This part turns a scrubbing brush on a pool robot, at 75 rpm and with up to 1.5 N m when the brush jams. From the inner face of its gear (inboard is minus), it meshes with a 17-tooth gear of module 1.5, 20° and profile shift 0.3, 24.45 mm away and lying from +0.3 to +12.3 mm, its teeth narrowing outward by 0.6° a flank; it runs in a fixed acetal bush from −0.3 to −29.3 mm, whose bore is 16.25 mm at the outer end and narrows inward by 0.6° a side. The brush core waits beyond: a socket for the journal's end that begins at −29.7 mm, 15.5 mm across at its mouth and narrowing like the bush, with four radial dogs, 2 mm thick, that end at −34.2 mm, and a central 7.4 mm boss for a 3.5 mm screw that ends at −32.2; all of it runs wet with sand, 60,000 a year.

The centre distance settles the tooth count: 24.45/1.5 = 16.3 = (17 + 15)/2 + 0.3, so this gear has 15 teeth without shift. A jammed brush loads them with 1.5/0.01125 = 133 N. Spread evenly over 11.5 mm of shared face, with a form factor near 0.29, that is 27 MPa. The mate's teeth narrow outward by 0.6° a flank. If these did so too, they would meet at the inner end and stand 2 × 11.5 × tan 0.6° = 0.24 mm apart at the outer, and on a third of the face the stress would be 80 MPa. So these teeth narrow inward: they are widest at the outer face, and the flanks lie parallel. The shoulder behind them is 18.4 mm across, to stay clear of the gaps between the teeth.

Gear and journal are one piece, since a joint between them would have to carry the same torque in a 16 mm space. The brush also hangs on this long journal, so I use PBT with 30% glass: stiff, stable in water, and a different plastic from the acetal it runs on.

The journal is hollow, for an even wall, and tapers like its bush. Four slots in its end, 2.6 mm wide, take the dogs. A floor inside carries the screw, which goes in from the gear's side and pulls the brush on.

It is injection moulded, with hub and teeth in the same cavity, since both narrow inward.

The part in FreeCAD (millimetres):

```python
"""Roller gear."""

import math
import FreeCAD as App
import Part
from FreeCAD import Vector

WALL, DRAFT, FINE_DRAFT = 2.6, math.tan(math.radians(1)), math.tan(math.radians(0.6))
CLEAR = 4.2
MODULE, BACKLASH, GEAR_X, GEAR_W = 1.5, 0.3, 125.2, 12
ROLLER_TEETH = 15
HUB_D = 16
HUB_X = 85
HUB_FLOOR_X = 93


def spun(profile):
    """A profile of (radius, z) revolved about the z axis."""
    points = [Vector(r, 0, z) for r, z in profile]
    return Part.Face(Part.makePolygon(points + points[:1])).revolve(Vector(0, 0, 0), Vector(0, 0, 1), 360)


def oblong(length, width, x=0, z=0.0, inset=0.0):
    """The rectangular wire centred on x, at height z, set in by `inset`."""
    a, b = length / 2 - inset, width / 2 - inset
    return Part.makePolygon([Vector(x + a, -b, z), Vector(x + a, b, z), Vector(x - a, b, z),
                             Vector(x - a, -b, z), Vector(x + a, -b, z)])


def drafted(length, width, root, tip, x=0):
    """An oblong raised from z = root to z = tip, narrowing by the draft."""
    return Part.makeLoft([oblong(length, width, x, root), oblong(length, width, x, tip, abs(tip - root) * DRAFT)], True, True)


def polar(radius, angle, z=0.0):
    return Vector(radius * math.cos(angle), radius * math.sin(angle), z)


def gear(teeth, shift, root, tip):
    """Involute teeth from z = root to z = tip, with draft; one tooth lies on +x."""
    pitch, pressure = MODULE * teeth / 2, math.radians(20)
    base, wires = pitch * math.cos(pressure), []
    for z, thin in ((root, 0), (tip, abs(tip - root) * FINE_DRAFT)):
        foot, crest = pitch + MODULE * (shift - 1.25) - thin, pitch + MODULE * (shift + 1) - thin
        start = max(base, foot + 0.3)

        def half(r):
            roll = math.acos(min(base / r, 1))
            return (MODULE * (math.pi / 2 + 2 * shift * math.tan(pressure)) - BACKLASH / 2) / (2 * pitch) + math.tan(pressure) - pressure - math.tan(roll) + roll - thin / base

        flank, edges = [(r, half(r)) for r in (start, (start + crest) / 2, crest)], []
        fillet_angle = half(start) + 0.2 / foot
        for k in range(teeth):
            a, step = 2 * math.pi * k / teeth, 2 * math.pi / teeth
            rising, falling = [polar(r, a - h, z) for r, h in flank], [polar(r, a + h, z) for r, h in flank[::-1]]
            curves = [Part.LineSegment(polar(foot, a - fillet_angle, z), rising[0]), Part.Arc(*rising), Part.LineSegment(rising[-1], falling[0]),
                      Part.Arc(*falling), Part.LineSegment(falling[-1], polar(foot, a + fillet_angle, z)),
                      Part.LineSegment(polar(foot, a + fillet_angle, z), polar(foot, a + step - fillet_angle, z))]
            edges += [c.toShape() for c in curves]
        wires.append(Part.Wire(edges))
    return Part.makeLoft(wires, True, True)


def journal_r(d, x):
    """The radius at x of a drafted journal that is d across at the gears' inner face, and tapers away from it."""
    return d / 2 - (x - GEAR_X) * FINE_DRAFT


def hub_r(x):
    """The same for the hubs, which point inward."""
    return journal_r(HUB_D, 2 * GEAR_X - x)


def hub():
    """The journal that runs in the chassis' bush, with slots for the roller's dogs and a floor for its screw."""
    tip, floor = HUB_X - GEAR_X, HUB_FLOOR_X - GEAR_X
    body = spun([(5.5, tip), (hub_r(HUB_X) - 0.5, tip), (hub_r(HUB_X), tip + 0.6), (HUB_D / 2, 0), (9.2, 0), (9.2, 1), (0, 1), (0, floor), (5.4, floor)])
    slot = drafted(6, 2.6, tip - 0.1, floor - 1, x=6.5)
    return body.cut([slot.rotated(Vector(0, 0, 0), Vector(0, 0, 1), angle) for angle in (0, 90, 180, 270)])


def hub_bore(end):
    floor = HUB_FLOOR_X - GEAR_X
    return spun([(0, floor - 1), (CLEAR / 2, floor - 1), (CLEAR / 2, floor + WALL), (5.3, floor + WALL),
                 (5.65, 1.5), (6.8, 3), (6.8 + end * FINE_DRAFT, end + 1), (0, end + 1)])


roller_gear = hub()
roller_gear = roller_gear.fuse(gear(ROLLER_TEETH, 0, GEAR_W + 0.4, 0.8)).removeSplitter()  # widest at the outer face, as the mate's teeth narrow outward
roller_gear = roller_gear.cut(hub_bore(GEAR_W + 0.4)).removeSplitter()

result = roller_gear
Part.show(result)
```
